- Turns a mandolin's string post when the player turns a worm.
- Eight per instrument, 24,000 a year.
- Heights are from the back of the wooden head. A plate's top lies at 1.5 mm, and the post's end at 7.8 mm, where a screw head 5.6 mm across sits.
- The post is 5 mm thick with two flats 4.2 mm apart, which run from height 1.6 mm to its end. Below them it is round.
- The worm is steel, single-start and left-handed: module 0.5, pressure angle 20 degrees, 5.5 mm pitch diameter and 6.5 mm outside. Its axis lies at height 6.3 mm and passes 7.25 mm from the post's axis.
- The post needs 0.29 N·m to hold its string, in either direction of turning.
- Greased once, and open to dust.

The centre distance settles the teeth: (2 x 7.25 - 5.5) / 0.5 = 18. They are slanted by 5.2 degrees to follow the worm's thread.

I turn the wheel from C360 brass, which cuts well and runs well on steel, then broach the hole and hob the teeth. The toothed part is 3 mm high and centred on the worm's axis. Below it a 7 mm hub reaches down to 0.1 mm above the plate. The hub is smaller than the teeth's root circle, so the hob runs out freely, and it clears the worm by 0.8 mm. The top is level with the post's end, so the screw tightens on the post and doesn't press the wheel onto the plate.

The hole is 5.05 x 4.25 mm, a close fit on the flats. The load at the teeth is 0.29 N·m / 4.5 mm = 65 N. If one tooth takes it all, it sees about 144 MPa, so this is a small wheel working hard.

The model, in FreeCAD:

```python
"""Worm wheel. z = 0 is the hub's lower end, 1.6 mm above the back of the wooden head."""

from math import acos, atan, cos, degrees, pi, radians, sin, tan

import FreeCAD as App
import Part
from FreeCAD import Vector

PLATE_T = 1.5
MODULE = 0.5
TEETH = 18
PRESSURE = 20
BACKLASH = 0.1
WORM_PITCH_D = 5.5
LEAD = pi * MODULE
HELIX = -degrees(atan(MODULE / WORM_PITCH_D))  # left-handed, like the worm's thread
WORM_Z = 6.3
PLAY = 0.1
WHEEL_FACE, HUB_D, WHEEL_Z, WHEEL_HOLE = 3, 7, PLATE_T + PLAY, (5.05, 4.25, 1.2)
WHEEL_H = WORM_Z + WHEEL_FACE / 2 - WHEEL_Z

pitch_r = MODULE * TEETH / 2
base_r, tip_r, root_r = pitch_r * cos(radians(PRESSURE)), pitch_r + MODULE, pitch_r - 1.25 * MODULE
twist = degrees(WHEEL_FACE * tan(radians(HELIX)) / pitch_r)


def flank(r, side, turn):
    roll = acos(min(base_r / r, 1))
    angle = (LEAD / 2 - BACKLASH / 2) / (2 * pitch_r) + tan(radians(PRESSURE)) - radians(PRESSURE) - tan(roll) + roll
    return Vector(r * cos(turn + side * angle), r * sin(turn + side * angle), 0)


start = -radians(twist) / 2
step = 2 * pi / TEETH

edges = []
for i in range(TEETH):
    turn = start + i * step
    gap = turn + step / 2
    edges += [
        Part.makeLine(flank(root_r, -1, turn), flank(base_r, -1, turn)),
        Part.Arc(flank(base_r, -1, turn), flank(pitch_r, -1, turn), flank(tip_r, -1, turn)).toShape(),
        Part.makeLine(flank(tip_r, -1, turn), flank(tip_r, 1, turn)),
        Part.Arc(flank(tip_r, 1, turn), flank(pitch_r, 1, turn), flank(base_r, 1, turn)).toShape(),
        Part.makeLine(flank(base_r, 1, turn), flank(root_r, 1, turn)),
        Part.Arc(
            flank(root_r, 1, turn),
            Vector(root_r * cos(gap), root_r * sin(gap), 0),
            flank(root_r, -1, turn + step),
        ).toShape(),
    ]

# the twist is so small that straight lines between the end profiles stay within 0.003 mm of the helix
lower = Part.Wire(edges).translated(Vector(0, 0, WHEEL_H - WHEEL_FACE))
upper = lower.translated(Vector(0, 0, WHEEL_FACE)).rotated(Vector(0, 0, 0), Vector(0, 0, 1), twist)
teeth = Part.makeLoft([lower, upper], True, True)

hole_x, hole_y, hole_r = WHEEL_HOLE
hole = Part.makeBox(hole_x, hole_y, WHEEL_H, Vector(-hole_x / 2, -hole_y / 2, 0))
hole = hole.makeFillet(hole_r, [e for e in hole.Edges if e.BoundBox.ZLength > WHEEL_H / 2])

wheel = Part.makeCylinder(HUB_D / 2, WHEEL_H - WHEEL_FACE).fuse(teeth).cut(hole)

result = wheel
Part.show(result)
```
